Needed: the outer shell of a four-module energy meter, 30,000 a year, V0. Datum: rail centre, back face; x across, y along the wires, z forward.

- Envelope 72 × 90; nose for a 45 mm panel cut-out.
- Base inside: 68.3 × 86.3, z up to 33.1, barbs 0.75 proud at y ±26, z 5. Rail 35 wide, front at z 5. A latch, 14.8 × 4.8, leaves at -y.
- Clamps at x ±8.5, ±25.5, y ±37: wire space 8.5 wide, z 8 to 16. M6 screws, tops at z 30.6, turned by a 3 mm hex key, must not escape.
- Copper links, 7 wide, top z 18.6, ends y ±41.9: hold them down and endways (135 N).
- Board top z 35.3; case screws at (0, ±26).
- Signal terminals at x ±17, y 25.9, up to z 45.3, poles 5.08 apart; wires leave toward +y, apart from mains screws.
- Cover pivots, 1.8 diameter, at y ±24, z 48.6, on arms 68.4 apart. Skirts, 68.4 wide, reach down to z 42.9; detents catch in the side walls at y ±41, z 44; pads, 0.4 proud, lie at y ±26.1, z 48.6 when shut. A sealing wire passes through the side walls at y ±35.5, z 46.
- Front cap: lip 69.2 × 41.8 down to z 55.7; hooks catch at z 45.7. Blades at x ±33.1, y 9, reach down to z 48; the cap must go in one way round only.

Snap windows and thin cheeks need a tough plastic, so the shell is moulded in PC V0 with 1.7 mm walls. The outer pockets reach out to x ±34.2, which leaves 1.8 mm of side wall beside them: if they ended at x ±32.4, the walls there would be 3.6 mm thick and show sink marks. Four slides form the outer walls, and the side holes lie in line with them.

The wire entries narrow inward to 8.6 × 8.3 mm, which leads a stranded wire into its clamp. Over each screw a collar with a 4.2 mm bore passes the key, 3.5 mm across corners, but stops an M6 screw after 1.2 mm of rise.

Fingers under the pockets' floors hold the links down, and ribs backed by the end walls stop their ends. At the signal end the collars are taller, up to z 42.8, and wall the mains screws off from the signal wires in their 2.8 × 3.4 mm windows.

The deck's underside lies at z 45.8, just over the signal terminals, and gives the cap's hooks their ledge. The cheeks round the pivots rise to z 51, the highest point beside the nose.

The part in CadQuery (millimetres):

```python
"""Housing."""

import cadquery as cq
from math import radians, tan

WIDTH = 72
LENGTH = 90
WALL, THIN, DRAFT, PLAY = 1.7, 1.4, 0.5, 0.2
CORNER_R, EDGE_R, SEAM = 0.5, 0.4, 0.3
SHOULDER_Z, LEDGE_Z = 48.6, 42.8
DECK_Z = 47.2
NOSE, NOSE_Z = 45, 58  # fits the 45 mm panel cut-out of DIN 43880
POLE_PITCH = 17
POLES = [(i - 1.5) * POLE_PITCH for i in range(4)]  # L1, L2, L3, N
SIDES = (-1, 1)
ENTRY_Z, MOUTH, THROAT, FUNNEL = 12.1, (10.4, 11.3, 1.2), (8.6, 8.3, 1), 1.4  # width, height, corner
POCKET_Z, POCKET_Y, POCKET_END, DIVIDER = 34.4, 32, 34.2, 1.5  # the end leaves 1.8 mm of side wall, which won't sink
CEILING_Z = POCKET_Z - 1.3
COLLAR_D, COLLAR_H, COLLAR_R = 7.3, 2.9, 0.9
COLLAR_BORE, COLLAR_FOOT = 4.2, 31.8  # passes the 3 mm key, and keeps the screw captive
PANEL_W, PANEL_H, PANEL_Z, PANEL_DEEP, PANEL_RIB = 11, 11, 36.4, 0.4, 1.6
SCREW_Y, MOUTH_R = 37, 0.7
CLAMPS = [(x, j * SCREW_Y) for j in SIDES for x in POLES]
SEAL_Y, SEAL_Z, SEAL_D, SEAL_GROOVE = 35.5, 46, 2, (0.8, 2.4)  # hole and groove for a sealing wire
TUBE_D, TUBE_BORE, TUBE_FLOOR = 7.2, 4.8, 1.5  # for the case screws
RAIL_W, CHANNEL, SEAT_Z, FLANGE_T = 35, 35.4, 5, 1
HOOK_REACH = 2.2
HOOK_SLOPE = 0.4
RELIEF_Y, RELIEF_Z = 25, 2  # room to tilt the meter onto the rail
BASE_L = LENGTH - 2 * WALL - SEAM
FLOOR_Z = 7
BARB_Y = 26
BARB_W = 6
BARB_WINDOW = 2.5
POST_Y = 26
CASE_POSTS = [(0, j * POST_Y) for j in SIDES]
GATE_W, SCAR = 6, 0.5  # the base's gate, and the most that a trimmed gate stands proud
LATCH_W = 14.8
LINK_W, LINK_T, LINK_L, LINK_Z = 7, 2.5, 83.8, 16.1
CAGE_L = 9
WELL_L = CAGE_L + 2 * PLAY
WELL_Y = SCREW_Y - WELL_L / 2
SKIRT_W = 68.4
PIVOT_Y = 24
PIVOT_D = 1.8
CHEEK_R = 2.4
PAD_Y, PAD_D, PAD_H = -2.1, 1, 0.4
DETENT_Y = 41
DETENT_Z = 44
DETENT_D = 2
SIDE_HOLES = [(SEAL_Y, SEAL_Z, SEAL_D), (PIVOT_Y, SHOULDER_Z, PIVOT_D + SEAM), (DETENT_Y, DETENT_Z, DETENT_D)]
CAP_L = 44.6
CAP_WALL = 2.6
LIP_T, LIP_Z = 1.2, 55.5  # the lip that laps the nose's seam
PILOT_X = 33.1
PILOT_Y = 9
BOARD_HOLE = 2.4
METER_Z = 35.3
PORTS, PORT_Y, PORT_PITCH = (-POLE_PITCH, POLE_PITCH), 25.9, 5.08  # RS-485 and pulse terminals, each astride a divider
PORT_WIRES = [x + i * PORT_PITCH / 2 for x in PORTS for i in SIDES]
PORT_WINDOW, PORT_Z, PORT_SCREW_D = (2.8, 3.4), 38.9, 3.8


def drafted_block(width, length, height, draft=DRAFT):
    """A block from the XY plane to the height, narrowing on the way, or widening if the draft is negative."""
    inset = 2 * abs(height) * tan(radians(draft))
    return (
        cq.Workplane("XY")
        .rect(width, length)
        .workplane(offset=height)
        .rect(width - inset, length - inset)
        .loft()
    )


def housing_hollow():
    """The drafted room inside the housing, in three steps."""
    steps = ((LENGTH - 2 * WALL, CEILING_Z), (2 * (POCKET_Y - 1.6), DECK_Z - THIN), (NOSE - 2 * THIN, NOSE_Z))
    hollow = cq.Workplane("XY")
    for length, top in steps:
        hollow = hollow.moveTo(0, 0).rect(WIDTH - 2 * WALL, length).extrude(top, taper=DRAFT)
    return hollow


def gate_pocket():
    """Room inside the housing's far wall for the scar of the base's gate, open toward the rail."""
    return drafted_block(GATE_W + 2 * SCAR, 2 * SCAR, -FLOOR_Z, -DRAFT).translate((0, BASE_L / 2, FLOOR_Z))


def hook_profile():
    """The fixed hook, whose slope wedges the rail's flange against the seat."""
    root, tip = CHANNEL / 2, CHANNEL / 2 - HOOK_REACH
    slope = [(y, SEAT_Z - FLANGE_T + HOOK_SLOPE * (y - RAIL_W / 2)) for y in (root, tip)]
    return cq.Workplane("YZ").polyline([(tip, 1), (tip + 0.5, 0), (root, 0), *slope]).close()


end, pocket_w = LENGTH / 2, POLE_PITCH - DIVIDER
pockets = [(x - pocket_w / 2, x + pocket_w / 2) for x in POLES]
pockets[0], pockets[-1] = (-POCKET_END, pockets[0][1]), (pockets[-1][0], POCKET_END)  # out to the side walls
housing = (
    cq.Workplane("XY")
    .box(WIDTH, LENGTH, SHOULDER_Z, centered=(True, True, False))
    .edges("|Z")
    .fillet(CORNER_R)
    .edges(">Z")
    .fillet(EDGE_R)
)
cheeks = (  # cheeks for the covers' pivots
    cq.Workplane("YZ", origin=(0, 0, SHOULDER_Z))
    .slot2D(2 * PIVOT_Y + 2 * CHEEK_R, 2 * CHEEK_R)
    .extrude(WIDTH / 2, both=True)
)
housing = housing.union(cheeks)
housing = housing.cut(drafted_block(SKIRT_W + SEAM, LENGTH + 2, 5, -DRAFT).translate((0, 0, DECK_Z)))
nose_top = NOSE / 2 - (NOSE_Z - DECK_Z) * tan(radians(DRAFT))
nose = (  # foot of the nose
    cq.Workplane("YZ")
    .polyline([(-NOSE / 2, DECK_Z), (NOSE / 2, DECK_Z), (nose_top, NOSE_Z), (-nose_top, NOSE_Z)])
    .close()
    .extrude(WIDTH / 2, both=True)
)
housing = housing.union(nose).cut(housing_hollow())

# The latch end; the far end is its mirror image
ledge = drafted_block(  # ledge under the cover's skirt
    SKIRT_W + SEAM - 2 * (DECK_Z - LEDGE_Z) * tan(radians(DRAFT)), 15, DECK_Z - LEDGE_Z, -DRAFT
)
ledge_y = -POCKET_Y + (LEDGE_Z - POCKET_Z) * tan(radians(DRAFT))
housing = housing.cut(ledge.translate((0, ledge_y - 15 / 2, LEDGE_Z)))
pocket_h = LEDGE_Z - POCKET_Z
for left, right in pockets:
    middle = (left + right) / 2
    pocket = drafted_block(right - left, 15, pocket_h, -DRAFT).translate((middle, -POCKET_Y - 15 / 2, POCKET_Z))
    sill = (  # bevelled sill
        cq.Workplane("XZ", origin=(middle, -end, LEDGE_Z - (pocket_h + FUNNEL) / 2))
        .rect(right - left + 0.5, pocket_h + FUNNEL)
        .workplane(offset=-FUNNEL)
        .center(0, FUNNEL / 2)
        .rect(right - left - 0.1, pocket_h)
        .loft()
    )
    housing = housing.cut(pocket).cut(sill)
panel = (  # sunk panel with a rib, behind each collar
    cq.Workplane("XY")
    .wedge(
        PANEL_W, PANEL_DEEP, PANEL_H, PANEL_DEEP, PANEL_DEEP, PANEL_W - PANEL_DEEP, PANEL_H,
        centered=(True, False, False),
    )
    .rotate((0, 0, 0), (1, 0, 0), -DRAFT)
)
for x in POLES:
    housing = housing.cut(panel.translate((x, -POCKET_Y, PANEL_Z)))
for x in POLES:
    rib = cq.Solid.makeCone(
        PANEL_RIB / 2 + 0.06, PANEL_RIB / 2 - 0.06, DECK_Z - POCKET_Z, cq.Vector(x, -POCKET_Y + PANEL_DEEP, POCKET_Z)
    )
    housing = housing.union(rib)
collars = (
    cq.Workplane("XY", origin=(0, 0, POCKET_Z))
    .pushPoints([(x, -SCREW_Y) for x in POLES])
    .circle(COLLAR_D / 2)
    .extrude(COLLAR_H)
)
housing = (
    housing.union(collars)
    .edges()
    .filter(lambda e: e.geomType() == "CIRCLE" and abs(e.Center().z - POCKET_Z - COLLAR_H) < 0.01)
    .fillet(COLLAR_R)
)
collar_feet = (
    cq.Workplane("XY", origin=(0, 0, COLLAR_FOOT))
    .pushPoints([(x, -SCREW_Y) for x in POLES])
    .circle(COLLAR_D / 2)
    .extrude(CEILING_Z - COLLAR_FOOT)
)
housing = housing.union(collar_feet)
mouth, throat = [cq.Sketch().rect(w, h).vertices().fillet(r).reset() for w, h, r in (MOUTH, THROAT)]
for x in POLES:  # wire entries
    entry = (
        cq.Workplane("XZ", origin=(x, -end, ENTRY_Z))
        .placeSketch(
            mouth,
            throat.moved(cq.Location(cq.Vector(0, 0, -FUNNEL))),
            throat.moved(cq.Location(cq.Vector(0, 0, -2 * WALL))),
        )
        .loft(ruled=True)
    )
    housing = housing.cut(entry)
front = housing.faces("<Y").val()
housing = housing.newObject([edge for wire in front.innerWires() for edge in wire.Edges()]).fillet(MOUTH_R)
finger = drafted_block(LINK_W, THIN + 0.1, LINK_Z + LINK_T - CEILING_Z)  # fingers that hold the links down
for x in POLES:
    housing = housing.union(finger.translate((x, -WELL_Y + WALL / 2, CEILING_Z)))
stop = drafted_block(THIN, WALL, LINK_Z + 0.5 - CEILING_Z)  # ribs that stop the links' ends
for x in POLES:
    for i in SIDES:
        housing = housing.union(stop.translate((x + i * LINK_W / 3, -LINK_L / 2 - WALL / 2, CEILING_Z)))

# tube for a case screw, which the sealed cover hides
post_x, post_y = CASE_POSTS[0]
tube_h = DECK_Z - THIN - METER_Z
tube = cq.Solid.makeCone(
    TUBE_D / 2 - tube_h * tan(radians(DRAFT)), TUBE_D / 2, tube_h, cq.Vector(post_x, post_y, METER_Z)
)
web_l = POCKET_Y - POST_Y - 1
web = drafted_block(TUBE_D - 2, web_l, -tube_h).translate((post_x, post_y - web_l / 2, DECK_Z - THIN))
tube_bore = cq.Solid.makeCone(
    TUBE_BORE / 2 - 0.1, TUBE_BORE / 2, DECK_Z - METER_Z - TUBE_FLOOR, cq.Vector(post_x, post_y, METER_Z + TUBE_FLOOR)
)
screw_hole = cq.Workplane("XY", origin=(post_x, post_y, METER_Z)).circle(BOARD_HOLE / 2).extrude(TUBE_FLOOR)
housing = housing.union(tube).union(web).cut(tube_bore).cut(screw_hole)

for i in SIDES:  # holes and windows in the side walls
    openings = cq.Workplane("YZ", origin=(i * (WIDTH - WALL) / 2, 0, 0))
    for y, z, d in SIDE_HOLES:
        openings = openings.moveTo(-y, z).circle(d / 2)
    openings = (
        openings.moveTo(-BARB_Y, SEAT_Z - SEAM + BARB_WINDOW / 2)
        .rect(BARB_W + 2 * PLAY, BARB_WINDOW)
        .extrude(1.5, both=True)
    )
    housing = housing.cut(openings)
seal_grooves = (  # the sealing wire comes back up inside the width
    cq.Workplane("XY", origin=(0, 0, SEAL_Z - SEAL_GROOVE[1] / 2))
    .pushPoints([(i * WIDTH / 2, -SEAL_Y) for i in SIDES])
    .box(2 * SEAL_GROOVE[0], SEAL_GROOVE[1], 5, centered=(True, True, False))
)
pad_grooves = (  # the pads of a shut cover rest in these grooves
    cq.Workplane("XY", origin=(0, 0, SHOULDER_Z - PAD_D / 2))
    .pushPoints([(i * SKIRT_W / 2, PAD_Y - PIVOT_Y) for i in SIDES])
    .box(2 * PAD_H + PLAY, PAD_D, 2 * CHEEK_R, centered=(True, True, False))
)
housing = housing.cut(seal_grooves).cut(pad_grooves)
far_half = cq.Workplane("XY").box(2 * WIDTH, LENGTH, 3 * NOSE_Z, centered=(True, False, True))
housing = housing.cut(far_half).mirror("XZ", union=True)

# tall collars wall the mains screws off from the signal wires
web_l = SCREW_Y - POCKET_Y + 1
tall_collar = (
    cq.Sketch()
    .circle(COLLAR_D / 2 + 0.05)
    .push([(0, -web_l / 2)])
    .rect(PANEL_RIB + 0.4, web_l)
    .reset()
    .clean()
)
tall_collars = (
    cq.Workplane("XY", origin=(0, 0, POCKET_Z))
    .pushPoints([(x, SCREW_Y) for x in POLES])
    .placeSketch(tall_collar)
    .extrude(LEDGE_Z - POCKET_Z, taper=DRAFT)
)
housing = housing.union(tall_collars)
for x, y in CLAMPS:
    bore = cq.Solid.makeCone(
        COLLAR_BORE / 2, COLLAR_BORE / 2 + 0.25, LEDGE_Z - COLLAR_FOOT, cq.Vector(x, y, COLLAR_FOOT)
    )
    housing = housing.cut(bore)
rebate = drafted_block(  # rebate for the cap's lip
    WIDTH - 2 * (CAP_WALL - LIP_T) + PLAY, CAP_L - 2 * (CAP_WALL - LIP_T) + PLAY, NOSE_Z - LIP_Z, -DRAFT
)
housing = housing.cut(rebate.translate((0, 0, LIP_Z)))
pilot = (  # a rib that stops a cap turned the wrong way round
    cq.Workplane("XY", origin=(PILOT_X + 0.5, -PILOT_Y, LIP_Z - 2.5))
    .box(THIN, THIN, 2.5, centered=(True, True, False))
)
housing = housing.union(pilot)

# rail channel and tilting room
channel = (
    cq.Workplane("YZ")
    .rect(CHANNEL, 2 * SEAT_Z)
    .extrude(WIDTH / 2, both=True)
    .cut(hook_profile().extrude(WIDTH / 2, both=True))
)
relief = (
    cq.Workplane("YZ")
    .polyline([(RELIEF_Y, 0), (end, 0), (end, RELIEF_Z)])
    .close()
    .extrude(WIDTH / 2, both=True)
)
housing = housing.cut(channel).cut(relief).cut(gate_pocket())
notch = (  # notch for the latch
    cq.Workplane("XZ", origin=(0, -end, 0))
    .rect(LATCH_W + SEAM, 2 * SEAT_Z)
    .extrude(-2 * WALL)
)
housing = housing.cut(notch)
port_windows = (  # signal wires and their screws
    cq.Workplane("XY", origin=(0, 0, PORT_Z))
    .pushPoints([(x, POCKET_Y - 1) for x in PORT_WIRES])
    .box(PORT_WINDOW[0], 3, PORT_WINDOW[1])
)
port_screws = (
    cq.Workplane("XY", origin=(0, 0, DECK_Z))
    .pushPoints([(x, PORT_Y) for x in PORT_WIRES])
    .circle(PORT_SCREW_D / 2)
    .extrude(2, both=True)
)
housing = housing.cut(port_windows).cut(port_screws)

result = housing
```
